An air-driven pump switches its air with a sliding spool, which runs in this removable liner. Positions are along the axis from the exhaust port, rear positive, in mm.

- Housing: plastic bore of 28, open in front at -53, with a floor at 40. It is drilled for supply at ±24, chambers at ±12, exhaust at 0 and signal at -45.
- Neighbouring passages must not leak into each other; O-rings of 1.5 cord are stocked.
- Spool: 15.92 diameter, with 5 wide lands at ±12 in mid-travel, moving 3 each way. Its 22 piston, 6 wide, is centred at -36.5.
- Past mid-travel the piston's ring must uncover a small supply feed at -36.
- A 21.9 plug, 5 long, closes the front. The rear stays open to breathe.
- 4.1 bar of dry air, about 600 shifts a minute.
- One per pump, 500 a year.

The liner's two running bores, 22 mm for the piston and 16 mm for the spool, must share one axis. Both are turned in one chucking, from PVDF bar. The step between them lies at -30 mm, 0.5 mm beyond the piston's rear position.

The outside is 27.9 mm, to slide into the housing. Seven O-ring grooves separate the passages. Between them, 7 mm wide galleries carry air all round to four 5 mm holes, so the liner needs no angular alignment with the drillings. They are cut to 21 mm diameter, which leaves a 2.5 mm wall over the spool.

Signal air enters through two 3 mm holes. The supply feed at -36 mm is a single 1.2 mm hole, kept small because it goes on leaking while the signal vents. A shallow relief joins it to the front supply gallery. There the wall over the piston is 1.75 mm.

CAD program (build123d, mm):

```python
"""Sleeve. A cartridge that slides in, with an O-ring between every two galleries."""

from build123d import *

RUN = 0.1
SPOOL_D = 16
SLEEVE_D, SLEEVE_FRONT, SLEEVE_REAR, SLEEVE_ROOT, PORT_PITCH, PORT_W = 28, -53, 40, 21, 12, 7
PISTON_D = 22
PISTON_END = -30
SIGNAL_AT = -45
SIGNAL_W = 4
LATCH_AT = -36
MAIN_PORTS = [k * PORT_PITCH for k in range(-2, 3)]  # supply, left chamber, exhaust, right chamber, supply
SLEEVE_HOLES = [(SIGNAL_AT, 3, 2), (LATCH_AT, 1.2, 1), *[(z, 5, 4) for z in MAIN_PORTS]]  # place, hole, count
SLEEVE_RINGS = [SIGNAL_AT - 5, SIGNAL_AT + 5, *[z + PORT_PITCH / 2 for z in MAIN_PORTS]]
RING_GROOVE = 2
RING_DEPTH = 1.25
DOWN = (Align.CENTER, Align.CENTER, Align.MAX)


def turned(*corners):
    """A round piece about Z from the corners (diameter, z) or (diameter, z, fillet) of its section."""
    with BuildPart() as piece:
        with BuildSketch(Plane.XZ) as half:
            Polygon(*[(c[0] / 2, c[1]) for c in corners], align=None)
            for d, z, r in (c for c in corners if len(c) == 3):
                fillet(half.vertices().sort_by_distance((d / 2, z, 0))[0], r)
        revolve(axis=Axis.Z)
    return piece.part


def band(d, to, middle, width):
    """Corners of a groove or land that steps from diameter d to another and back, z rising."""
    return [(d, middle - width / 2), (to, middle - width / 2), (to, middle + width / 2), (d, middle + width / 2)]


def cross_holes(z, d, count, radius):
    with Locations((0, 0, z)), PolarLocations(radius, count):
        Cylinder(d / 2, radius, rotation=(0, 90, 0), align=DOWN, mode=Mode.SUBTRACT)


d, shallow = SLEEVE_D - RUN, SLEEVE_D - 2 * RING_DEPTH
rings = [band(d, shallow, z, RING_GROOVE) for z in SLEEVE_RINGS]
ports = [band(d, shallow, SIGNAL_AT, SIGNAL_W), *[band(d, SLEEVE_ROOT, z, PORT_W) for z in MAIN_PORTS]]
ports[1][:1] = [(d, LATCH_AT - 1.5), (shallow, LATCH_AT - 1.5), (shallow, MAIN_PORTS[0] - PORT_W / 2)]  # supply reaches the latch hole
grooves = [c for groove in sorted(rings + ports, key=lambda g: g[0][1]) for c in groove]
with BuildPart() as sleeve:
    add(turned((PISTON_D + 1, SLEEVE_FRONT), (d, SLEEVE_FRONT), *grooves, (d, SLEEVE_REAR - 1), (d - 1, SLEEVE_REAR), (SPOOL_D, SLEEVE_REAR),
               (SPOOL_D, PISTON_END + 1), (SPOOL_D + 1, PISTON_END), (PISTON_D, PISTON_END), (PISTON_D, SLEEVE_FRONT + 1)))
    for z, hole, count in SLEEVE_HOLES:
        cross_holes(z, hole, count, d / 2)

result = sleeve.part
```
